This is the lower half of a plug-in battery case for a flying toy, 200,000 a year; it carries a 12.8 g cell of 37 x 22 x 8 mm, which presses with 6.3 N in a fall and warms in use, and a 0.8 mm thick charger board. From the middle of the case's underside, with x toward the tail and y to the right, the bay is 52.4 x 27.4 mm at its ceiling, 11.6 mm up, and widens by 1 degree a side toward its mouth, with a rib 1.6 mm wide on its left wall at x = 18.4 that reaches in to y = -12.1, and catches hook under both long edges near the middle. The lid meets the base 7.5 mm up. The board spans x = 13.4 to 24.9 and y = -10.7 to 11.7, its underside 3.3 mm up, with a USB-C socket facing the tail at y = -3.6 whose plug pushes on the board, and solder tails that need 1.8 mm of room below it at x = 21.9, y = 7.

The case gets dropped and pulled past a catch, so it is polypropylene, injection moulded as an open tray of 52 x 27 mm with 0.9 mm walls and floor. At the seam, where the tray is widest, that leaves 0.27 mm to the bay all round, and more below. The bottom edge is rounded by 0.5 mm, so that a catch can slide over it.

A groove in the left wall clears the bay's rib. As it is off centre, the case goes in one way only. The wall follows the groove inward, so it stays closed; there it thins from 0.87 mm at the floor to 0.75 mm at the seam.

Three cross ribs serve the board. Two carry it from below, and one of these is notched for the solder tails. The third stands higher, against the board's front edge, and takes the push of the USB plug. The tail wall has a 9.4 mm wide notch for the plug, open at the seam, with sides that lean 3 degrees so the mould can shut there.

Slots 1 mm wide through the floor let heat out. The decorative lines between them are only 0.15 mm deep, which leaves 0.75 mm.

The part in FreeCAD (millimetres):

```python
"""Battery base. The middle of its underside lies at x = 0.6, y = 0, z = 10.6."""

import math
import FreeCAD as App
import Part
from FreeCAD import Vector

DRAFT = 1.5
SHUT_OFF = 3  # lean of the edges of notches and windows, where the halves of a mould shut on each other
PACK_X = 0.6
PACK_L = 52
PACK_W = 27
PACK_R = 3
PACK_Z0 = 10.6
PACK_SEAM = 18.1
PACK_WALL = 0.9
PACK_EDGE = 0.5
VENT_PITCH, VENT_X, VENT_ENDS = 2.6, 15, (-6.5, -6.5, -13, -16.5)  # lengthwise lines on the battery's face: their start, and their ends from the middle outward
CROSS_VENTS = [(-9, 4.5), (-12.6, 5.4), (-16.2, 7.9), (-19.8, 10)]  # crosswise lines: x, half length
BAY_PLAY = 0.2
BAY_KEY_X, BAY_KEY_W, BAY_KEY_H = 19, 1.6, 1.4  # a rib from the bay's mouth up, so that the battery enters one way only
CHARGER_X0 = 14
CHARGER_X1 = 25.5
CHARGER_Z = 13.9
BOARD_T = 0.8
USB_Y = -3.6
USB_W = 9.4
PLUG_X = 22.5
PLUG_Y = 7
PLUG_W = 3
PLUG_L = 5.4
TAIL_ROOM = 1.8  # the rib under the battery's socket is notched so deep for its solder tails
USB_X = CHARGER_X1 - 2.4


def tan(degrees):
    return math.tan(math.radians(degrees))


def block(x0, x1, y0, y1, z0, z1, inset=0.0, draft=DRAFT):
    """The plan outline holds at z1, and spreads by the draft toward z0, which may lie above or below."""
    def wire(z, i):
        return Part.makePolygon([
            Vector(x0 + i, y0 + i, z),
            Vector(x1 - i, y0 + i, z),
            Vector(x1 - i, y1 - i, z),
            Vector(x0 + i, y1 - i, z),
            Vector(x0 + i, y0 + i, z),
        ])
    return Part.makeLoft([wire(z0, inset - abs(z1 - z0) * tan(draft)), wire(z1, inset)], True, True)


def rounded_block(x, length, width, r, z0, z1, inset=0.0, draft=1.0):
    """A block with round corners about (x, 0), as for block()."""
    def wire(z, i):
        dx, dy = length / 2 - r, width / 2 - r
        corners = [(dx, dy), (-dx, dy), (-dx, -dy), (dx, -dy)]
        arcs = [Part.makeCircle(r - i, Vector(x + cx, cy, z), Vector(0, 0, 1), 90 * k, 90 * k + 90)
                for k, (cx, cy) in enumerate(corners)]
        edges = []
        for arc, following in zip(arcs, arcs[1:] + arcs[:1]):
            edges += [arc, Part.makeLine(arc.Vertexes[-1].Point, following.Vertexes[0].Point)]
        return Part.Wire(edges)
    return Part.makeLoft([wire(z0, inset - abs(z1 - z0) * tan(draft)), wire(z1, inset)], True, True)


def bay_key(z0, z1, t=0.0, draft=0.55):
    """The bay's rib, as it is at z1; t grows it into the battery's groove."""
    return block(BAY_KEY_X - BAY_KEY_W / 2, BAY_KEY_X + BAY_KEY_W / 2, -PACK_W / 2 - 0.6, BAY_KEY_H - PACK_W / 2, z0, z1, -t, draft)


def pack(z, inset=0.0):
    """The battery case from its seam to z."""
    return rounded_block(PACK_X, PACK_L, PACK_W, PACK_R, PACK_SEAM, z, inset + abs(z - PACK_SEAM) * tan(1))


def key_groove(mouth, end, t=0.0):
    """The groove for the bay's rib, which widens toward its mouth; t grows it."""
    return bay_key(mouth, end, BAY_PLAY + t)


def usb_notch():
    return block(CHARGER_X1 - 0.5, CHARGER_X1 + 4, USB_Y - USB_W / 2, USB_Y + USB_W / 2, PACK_SEAM + 1, CHARGER_Z + BOARD_T - 0.2, draft=SHUT_OFF)


def slot(x, y, length, width, depth, angle=0):
    """A round-ended cutter about (x, y), from the battery's face up."""
    a, r = (length - width) / 2, width / 2
    edges = [
        Part.makeLine(Vector(-a, -r, 0), Vector(a, -r, 0)),
        Part.Arc(Vector(a, -r, 0), Vector(a + r, 0, 0), Vector(a, r, 0)).toShape(),
        Part.makeLine(Vector(a, r, 0), Vector(-a, r, 0)),
        Part.Arc(Vector(-a, r, 0), Vector(-a - r, 0, 0), Vector(-a, -r, 0)).toShape(),
    ]
    cutter = Part.Face(Part.Wire(edges)).extrude(Vector(0, 0, depth))
    cutter.rotate(Vector(0, 0, 0), Vector(0, 0, 1), angle)
    cutter.translate(Vector(x, y, PACK_Z0))
    return cutter


floor, lines = PACK_Z0 + PACK_WALL, [(s * (k + 0.5) * VENT_PITCH, end) for k, end in enumerate(VENT_ENDS) for s in (-1, 1)]

part = pack(PACK_Z0)
part = part.makeFillet(PACK_EDGE, [e for e in part.Edges if e.CenterOfMass.z < PACK_Z0 + 0.01])
part = part.cut(pack(floor, PACK_WALL).cut(key_groove(floor - 1, PACK_SEAM + 1, 0.8)))
part = part.cut(key_groove(PACK_SEAM + 1, floor)).removeSplitter()

ribs = ((CHARGER_X0 - 0.5, CHARGER_Z + 1.6), (CHARGER_X0 + 0.2, CHARGER_Z), (USB_X - 0.6, CHARGER_Z))  # the first takes the push of the USB plug
for x, z in ribs:
    part = part.fuse(block(x - 0.4, x + 0.4, -PACK_W / 2 + 0.6, PACK_W / 2 - 0.6, floor, z, draft=0.7))
part = part.removeSplitter()
tails = block(PLUG_X - PLUG_W / 2, PLUG_X + PLUG_W / 2, PLUG_Y - PLUG_L / 2, PLUG_Y + PLUG_L / 2, CHARGER_Z + 1, CHARGER_Z - TAIL_ROOM, draft=1)
part = part.cut(usb_notch()).cut(tails)

# a field of shallow lines
vents = [slot((VENT_X + end) / 2, y, VENT_X - end, 0.6, 0.15) for y, end in lines]
vents += [slot(x, 0, 2 * half, 0.6, 0.15, 90) for x, half in CROSS_VENTS]

# and slots between them
depth = PACK_WALL + 0.05
vents += [slot(VENT_X - 5.4 - 6.2 * i, VENT_PITCH * j, 4, 1, depth) for i in range(3) for j in range(-4, 5)]
vents += [slot(x + 1.6, 5 * (j - (n - 1) / 2), 3.4, 1, depth, 90)
          for (x, _), n in zip(CROSS_VENTS[1:], (2, 2, 4)) for j in range(n)]

result = part.cut(vents).removeSplitter()
Part.show(result)
```
